Last gear of a toy's gearbox: it turns the shaft that drives all the legs. There is no clutch, so a held leg puts the full stall torque of 70 mN m through it; running torque is 18 mN m at about 100 rpm.

Measure along the shaft from the gearbox's middle plane.

- Shaft: steel hexagon, 2.5 mm across flats, pressed in from the inner end; it passes right through.
- Driver: 8-tooth nylon pinion, module 0.5, 20 degrees, shift 0.4, tip radius 2.65, at 11.2 mm centres, with teeth from 1.0 to 5.3. Ratio 4.5:1.
- A wheel on the pinion's axle ends at 1.0.
- Bearing: 5.2 mm bore in an ABS case, from 8.2 to 11.1.
- End stops: the case at 8.2, and a half ring of radius 3.75 to 5 at 1.55.

Greased, indoors; 200,000 pieces yearly.

Stall decides this gear. At a working radius of 9.2 mm, 70 mN m is 7.6 N on the teeth. I make the rim 3.4 mm wide, from 1.7 to 5.1. With roots 0.9 mm thick and teeth 1.2 mm high, that is 6 × 7.6 × 1.2 / (3.4 × 0.9²) = 20 MPa before the notch effect. Moulded acetal carries it and runs well against nylon and ABS.

The wheel has 36 teeth. Inside the rim the web is thinned to 1.8 mm, and the rim keeps 0.7 mm from the neighbouring wheel.

The hub is also the shaft's bearing: a 5 mm journal in the 5.2 mm bore. A 7 mm flange ends at 8.05, which gives 0.15 mm of float at each stop.

The hexagon seat grips over about 5.4 mm with a crush rib on each flat, then opens slightly to ease pressing. A shallow well round the bore's inner end hides the gate's stub.

The model, in CadQuery:

```python
"""Output gear. The case holds it endwise, so its place along the shaft sets no clearance."""

import math
import cadquery as cq

SLIGHT_DRAFT = 0.6
SLIP = 0.1  # play of what is pushed in and stays
GRIP, CRUSH_RIB = 0.02, 0.4  # a press fit is only so tight across: crush ribs hold it
STEEL_BITE = 0.1
LEAD_IN = 0.4
SHAFT_AF = 2.5
FINE_MODULE = 0.5
PINION_TEETH = 8
WHEEL_TEETH = 36
SHIFT, FINE_BACKLASH, ROOT_FILLET = 0.4, 0.1, 0.15  # the profile shift keeps the pinions free of undercut
TIP_REACH, WHEEL_DEPTH = 1.6, 1.2  # a wheel's long teeth end so near its pinion's axis: contact ratio 1.1 with all play taken up
MIDDLE_X = 11.2
OUTPUT_WHEEL = (1.7, 5.1)
GEAR_FLOAT = 0.15
WHEEL_RIM_R = 7
WHEEL_WEB = 1.8
OUTPUT_WELL_D, GATE_WELL_DEPTH = 6.6, 0.5  # the gates' stubs lie below the wheels' faces
HUB_D, HUB_FLANGE_D, HUB_END, BUSH_START = 5, 7, 12, 6
CASE_W = 9.5
CASE_WALL = 1.3


def polar(radius, angle):
    return radius * math.cos(math.radians(angle)), radius * math.sin(math.radians(angle))


def level(z):
    return cq.Workplane("XY", origin=(0, 0, z))


def slope(height, angle):
    return height * math.tan(math.radians(angle))


def gear_outline(module, teeth, tip_r, root_r, thickness, first=0):
    """Involute teeth of 20 degrees, so thick at the pitch circle; the first stands at that angle."""
    pitch_r = module * teeth / 2
    base_r = pitch_r * math.cos(math.radians(20))
    middle_r = 0.6 * root_r + 0.4 * tip_r
    pitch = 360 / teeth

    def half(radius):
        roll = [math.acos(min(base_r / r, 1)) for r in (pitch_r, radius)]
        return math.degrees(thickness / (2 * pitch_r) + math.tan(roll[0]) - roll[0] - math.tan(roll[1]) + roll[1])

    outline = cq.Workplane("XY").moveTo(*polar(root_r, first - half(root_r)))
    for i in range(teeth):
        angle = first + i * pitch
        outline = (
            outline
            .threePointArc(polar(middle_r, angle - half(middle_r)), polar(tip_r, angle - half(tip_r)))
            .threePointArc(polar(tip_r, angle), polar(tip_r, angle + half(tip_r)))
            .threePointArc(polar(middle_r, angle + half(middle_r)), polar(root_r, angle + half(root_r)))
            .threePointArc(polar(root_r, angle + pitch / 2), polar(root_r, angle + pitch - half(root_r)))
        )
    return cq.Face.makeFromWires(outline.close().val())


def fine_teeth(teeth, tip_r, root_r, thickness, first):
    outline = gear_outline(FINE_MODULE, teeth, tip_r, root_r, thickness, first)
    roots = [v for v in outline.Vertices() if math.hypot(v.X, v.Y) < root_r + 0.01]
    return outline.fillet2D(ROOT_FILLET, roots)


PINION_THICKNESS = FINE_MODULE * (math.pi / 2 + slope(2 * SHIFT, 20))


def wheel_teeth(centres):
    """A wheel whose teeth fill the gaps of a pinion at that distance, less the backlash."""
    span, standard = FINE_MODULE * (PINION_TEETH + WHEEL_TEETH), math.radians(20)
    working = math.acos(span * math.cos(standard) / (2 * centres))
    gain = span * (math.tan(working) - working - math.tan(standard) + standard)
    thickness = FINE_MODULE * math.pi + gain - PINION_THICKNESS - FINE_BACKLASH
    return fine_teeth(WHEEL_TEETH, centres - TIP_REACH, centres - TIP_REACH - WHEEL_DEPTH, thickness, 180 / WHEEL_TEETH)


def shaft_hub(start):
    """A flanged journal that is pressed on the hexagon shaft."""
    flange = level(start).circle(HUB_FLANGE_D / 2).extrude(CASE_W - CASE_WALL - GEAR_FLOAT - start)
    journal = level(start).circle(HUB_D / 2).extrude(HUB_END - start).faces(">Z").edges().chamfer(0.3)
    return flange.union(journal)


def across_corners(across_flats):
    """The diameter over the corners of a hexagon."""
    return across_flats / math.cos(math.radians(30))


def shaft_seat(start):
    """A ribbed hexagon with a lead-in for the shaft at its inner end; beyond its grip it opens a little."""
    grip_length = HUB_END - BUSH_START
    # Vee ribs with their crests pointing inward
    ribs = (
        level(start)
        .polarArray(SHAFT_AF / 2 - STEEL_BITE + CRUSH_RIB, 30, 360, 6)
        .polygon(4, 2 * CRUSH_RIB)
        .extrude(grip_length)
    )
    grip = level(start).polygon(6, across_corners(SHAFT_AF - GRIP)).extrude(grip_length).cut(ribs)
    opening_length = BUSH_START - start
    opening = (
        level(start + grip_length)
        .polygon(6, across_corners(SHAFT_AF + SLIP))
        .workplane(offset=opening_length)
        .polygon(6, across_corners(SHAFT_AF + SLIP + 2 * slope(opening_length, SLIGHT_DRAFT)))
        .loft()
    )
    lead_in = level(start).polygon(6, across_corners(SHAFT_AF + LEAD_IN)).extrude(1.5 * LEAD_IN, taper=30)
    return grip.union(opening).union(lead_in)


well_floor = OUTPUT_WHEEL[0] + GATE_WELL_DEPTH
web_top = OUTPUT_WHEEL[0] + WHEEL_WEB
gear = (
    cq.Workplane("XY")
    .add(wheel_teeth(MIDDLE_X))
    .extrude(OUTPUT_WHEEL[1] - OUTPUT_WHEEL[0])
    .translate((0, 0, OUTPUT_WHEEL[0]))
)
gear = gear.cut(level(web_top).circle(WHEEL_RIM_R).extrude(OUTPUT_WHEEL[1] - web_top))
gear = gear.union(shaft_hub(well_floor))
# A well for the gate's stub
gear = gear.cut(level(OUTPUT_WHEEL[0]).circle(OUTPUT_WELL_D / 2).extrude(GATE_WELL_DEPTH))
gear = gear.cut(shaft_seat(well_floor))

result = gear
```
